Neighbouring plates in a gelled-acid battery must never touch, yet ions and gas have to pass between them. This part fills the 3.2 mm space between a flat negative plate and a row of positive tubes, 8.8 mm across at 9 mm pitch. Both plates are 171 mm wide.

Heights start at the container's floor ribs, on which the part stands. Plate tops are at 465 mm, but the positive may grow by 10 mm. A guard lies at 477.2 mm. Guides at the sides are 182.2 mm apart. The stack's thickness varies a little, so the part should give under light pressure. It stays in sulfuric acid for the cell's life, and 360,000 are used a year.

Microporous PVC sheet keeps the metals apart while its pores carry the acid. A flat sheet 3.2 mm thick would fill the whole space and leave no open path for gel and gas along the negative plate. An 0.8 mm sheet corrugated to 3.2 mm overall leaves upright channels on both sides, and it can flatten slightly if the stack is thick, as long as its edges have room to spread.

The sheet is formed hot over a fluted tool and trimmed. One constant section serves the full height. The waves repeat every 13.5 mm, one and a half tube pitches, so successive crests cannot all sink into the valleys between tubes.

At 180 mm wide it overlaps the plates by 4.5 mm a side, or 3.4 mm if the sheet lies against one guide, and has 1.1 mm of play at each guide. It needs that play: flattened by 0.1 mm, the sheet grows about 1.3 mm wider. The guides leave it 2.2 mm in all, enough for 0.15 mm of flattening, which adds about 1.9 mm. A 182 mm sheet would overlap by 5.5 mm a side, but with 0.2 mm in all it would jam between the guides after about 0.015 mm of flattening. Its 477 mm height covers a positive that has grown to 475 mm and still fits below the guard.

The part in build123d (millimetres):

```python
"""Separator."""

from build123d import *

REST_TOP = 20
SPINE_PITCH = 9
BAR_H = 12
TUBE_L = 450
FOOT_T = 3
SEP_W, SEP_ABOVE, SEP_T, SEP_SHEET, WAVE = 180, 12, 3.2, 0.8, 1.5 * SPINE_PITCH  # the sheet spreads as it flattens
TUBE_TOP = REST_TOP + FOOT_T + TUBE_L
PLATE_TOP = TUBE_TOP + BAR_H
SEP_H = PLATE_TOP + SEP_ABOVE - REST_TOP


def corrugation(width):
    """The separator's section, with a crest at x = 0."""
    rise, reach = (SEP_T - SEP_SHEET) / 2, int(width / WAVE) + 1
    with BuildSketch() as section:
        with BuildLine():
            for i in range(-reach, reach + 1):
                SagittaArc(((2 * i - 1) * WAVE / 4, 0), ((2 * i + 1) * WAVE / 4, 0), -rise if i % 2 else rise)
        trace(line_width=SEP_SHEET)
        Rectangle(width, 2 * SEP_T, mode=Mode.INTERSECT)
    return section.sketch


with BuildPart() as separator:
    extrude(corrugation(SEP_W), SEP_H, dir=(0, 0, 1))

result = separator.part
```
